Each side of a forklift's load backrest stands on one of these, which must unbolt from the carriage. The carriage's side face lies 392 mm from the truck's middle and has two M12 threads, 352 and 472 mm above the floor; the backrest's frame, 40 mm deep from 12 mm behind to 28 mm ahead of the threads' line, has its inner face 522 mm from the middle and begins 630 mm up, with a cross rod at 728 mm. Goods leaning on the frame push each side back with 0.85 kN at a mean height of 885 mm, and 300 are made a year.

The frame stands 130 mm further out than the carriage's side, so the leg has to step outward on its way up. One strip of 10 x 48 mm S355, laser-cut and bent twice at 25 mm inside radius, does it without a joint.

The lower part lies flat on the carriage with two 13.5 mm holes for M12 bolts. Between 520 and 590 mm the strip cranks outward, below the frame, and then runs up inside it to 721 mm, just under the rod. That gives 91 mm of overlap for the welds.

The strip stands with its 48 mm side along the push. The greatest moment is at the upper bolt: 0.85 kN x (885 - 472) mm = 351 N m. With the hole taken off, the section has 3,755 mm³, so the stress is 93 MPa. The step also twists the strip, and that sets the steel: the push passes 250 mm from the line of the sloping part, which makes 0.85 kN x 250 mm = 213 N m and a shear stress of 153 MPa, 13% over the 136 MPa at which S235 yields. The frame can't be counted on to hold this, as the goods bend it back between the legs. So the strip is S355, which yields in shear at 205 MPa, 34% over the stress.

Left and right legs are the same part, turned round.

The part in build123d (millimetres):

```python
"""Backrest leg. x runs outward from the truck's middle, y up from the floor, z along the truck from the threads' line."""

from math import radians, sin, tan
from build123d import *

CLEAR = {3: 3.4, 4: 4.5, 5: 5.5, 6: 6.6, 8: 9, 10: 11, 12: 13.5, 16: 17.5, 20: 22}
BAR_Y = 377
END_PLATE_T = 15
BACKREST_Y = 530
BACKREST_BAR_Z = 728
BACKREST_SCREW_Z = (352, 472)
CUT = Mode.SUBTRACT


def level(z):
    """The xy plane, moved to z."""
    return Plane.XY.offset(z)


def cross(x):
    """The yz plane, moved to x; its normal points outward, to +x."""
    return Plane.YZ.offset(x)


def rounded_edges(corners, closed=True):
    """Lines and arcs through corners (u, v), or (u, v, radius) where one is rounded."""
    points, runs = [Vector(*c[:2]) for c in corners], []
    for k, (p, c) in enumerate(zip(points, corners)):
        if len(c) > 2 and c[2]:
            a, b = (points[k - 1] - p).normalized(), (points[(k + 1) % len(points)] - p).normalized()
            half = radians(a.get_angle(b)) / 2
            runs.append((p + a * (c[2] / tan(half)), p + (a + b).normalized() * (c[2] / sin(half) - c[2]), p + b * (c[2] / tan(half))))
        else:
            runs.append((p,))
    edges = []
    for run, after in zip(runs, runs[1:] + (runs[:1] if closed else [])):
        if len(run) > 1:
            edges.append(Edge.make_three_point_arc(*run))
        if (after[0] - run[-1]).length > 1e-6:
            edges.append(Edge.make_line(run[-1], after[0]))
    return edges


def outline(*corners):
    return Face(Wire(rounded_edges(corners)))


def disc(d, at=(0, 0)):
    return Pos(*at) * Face(Wire.make_circle(d / 2))


def shifted(points, by, closed=False):
    """The corners of a path that runs a distance to the left of the given one."""
    line, out = [Vector(*p[:2]) for p in points], []
    for k, p in enumerate(line):
        a = (p - line[k - 1] if k or closed else line[1] - p).normalized()
        b = (line[(k + 1) % len(line)] - p).normalized() if k < len(line) - 1 or closed else a
        q = p + Vector(-a.Y - b.Y, a.X + b.X) * (by / (1 + a.dot(b)))
        out.append((q.X, q.Y, a.cross(b).Z > 0))
    return out


def strip(t, *path):
    """The section of a bent sheet: its face follows path, with (u, v, inner radius) at each bend, and its metal lies to the left."""
    near, far = [], []
    for corner, (u, v, turns_left) in zip(path, shifted(path, t)):
        r = corner[2] if len(corner) > 2 else 0
        near.append((*corner[:2], r and r + t * turns_left))
        far.append((u, v, r and r + t * (not turns_left)))
    return outline(*near, *far[::-1])


def pad(faces, depth, plane=Plane.XY, mode=Mode.ADD):
    """Extrudes one sketch face or several from a plane; a negative depth goes against its normal."""
    faces = faces if isinstance(faces, list) else [faces]
    add([Solid.extrude(plane * f, plane.z_dir * depth) for f in faces], mode=mode)


def holes(d, points, depth, plane=Plane.XY):
    pad([disc(d, p) for p in points], depth, plane, CUT)


HOOP_T = 8
LEG_T = 10  # of S355: the push would twist S235 past its yield in the sloping part
LEG_W = 48
ROD_D = 14

outer, inner = BACKREST_Y - HOOP_T, BAR_Y + END_PLATE_T + LEG_T
with BuildPart() as p:
    pad(strip(LEG_T, (inner, 325), (inner, 520, 25), (outer, 590, 25), (outer, BACKREST_BAR_Z - ROD_D / 2)), LEG_W, level(-LEG_W / 2))
    holes(CLEAR[12], [(z, 0) for z in BACKREST_SCREW_Z], -LEG_T, cross(inner))

result = p.part
```
